Spilled drinks must not run out between a storage bin and the wall in front of it. The bin lies on its side, with its open rim toward the wall, and slides in from behind.

- The bin's rim is 283 mm wide, with 15 mm outer corner radii and a 2.5 mm wall.
- When the bin is home, its rim stops 1.4 mm from the wall.
- The wall's opening is 272 mm wide, centred on the bin. Its sill lies 8 mm above the bin's underside in one bay and 15 mm in the other. The same seal has to serve both.
- The seal should not show in the opening.
- Locating lips stand on the wall from 71 mm above the bin's underside in the bay with the 8 mm sill, and from 54 mm in the other.
- It is fitted by hand; 4,000 a year.

Liquid can rise only to the sill, at most 15 mm, and then runs out at the front. The seal therefore needs only the bin's floor and lower corners. I make it a U with arms up to 24 mm, above the higher sill and below the lips.

It is closed-cell foam, which does not soak up liquid. At 2 mm thick it is squeezed by 30% in the 1.4 mm gap. The outer edge follows the rim, 283 mm wide with 15 mm corners. The strip is 5 mm wide, twice the bin's wall, so the rim lands on it with some misalignment. Its inner edges are 273 mm apart and stay just behind the 272 mm opening.

Self-adhesive sheet on a steel-rule die gives the shape in one stroke, and it sticks to the wall before the bin goes in.

The model, in CadQuery:

```python
"""Liner seal. Closed-cell foam between the surround and the floor and lower corners of a liner."""

import cadquery as cq

LINER_W = 283
LINER_R = 15
SEAL_T = 2
SEAL_W = 5
SEAL_H = 24

liner = (
    cq.Workplane("XY")
    .box(LINER_W - 2 * SEAL_W, SEAL_H - SEAL_W, SEAL_T, centered=(True, False, False))
    .edges("|Z and <Y")
    .fillet(LINER_R - SEAL_W)
    .translate((0, SEAL_W, 0))
)

result = (
    cq.Workplane("XY")
    .box(LINER_W, SEAL_H, SEAL_T, centered=(True, False, False))
    .edges("|Z and <Y")
    .fillet(LINER_R)
    .cut(liner)
)
```
